Please design the label that explains the status lamp on the front of a power supply. Coordinates are in mm on the panel, from its lower left corner, x right and z up.

The lamp's clip passes through a 4.5 mm panel hole at x 36.2, z 32.4, and has a rim 5.8 mm across that will sit on the label. To the left, a mains inlet's flange ends at x 30.5. To the right, the fan's washers begin at x 42.4. The panel is flat from z 1.6 to 37.6 and is painted by nobody, so the label has to stick to bare galvanised steel. Warm air up to 40 °C passes over it. It is fitted before the lamp. One per unit, 50,000 a year.

The free strip between inlet and fan is 11.9 mm wide, so the label is 10.6 mm wide, from x 30.8 to 41.4. That leaves 0.3 mm beside the inlet and 1 mm beside the washers. It is 32.4 mm high and stays more than 1 mm inside the flat of the panel, so no edge lies on a bend and lifts.

The lamp's hole is 4.5 mm, the same as the panel's. The clip's 5.8 mm rim then covers the cut edge and helps to hold the label down. The corners are rounded by 0.5 mm against peeling.

Printed adhesive polyester, 0.1 mm thick, is enough for a surface that nobody rubs, and a steel-rule die cuts it.

The model, in CadQuery:

```python
"""Status label, lying flat: x and the origin are the panel's, y is the panel's z, and z points out of the panel."""

import cadquery as cq

LED_AT = (36.2, 32.4)
LED_HOLE = 4.5
LABEL_T = 0.1
LEGEND_X = (30.8, 41.4)
LEGEND_Z = (3.8, 36.2)

led_hole = cq.Workplane("XY").moveTo(*LED_AT).circle(LED_HOLE / 2).extrude(LABEL_T)

result = (
    cq.Workplane("XY", origin=(LEGEND_X[0], LEGEND_Z[0], 0))
    .box(LEGEND_X[1] - LEGEND_X[0], LEGEND_Z[1] - LEGEND_Z[0], LABEL_T, centered=False)
    .edges("|Z")
    .fillet(0.5)
    .cut(led_hole)
)
```
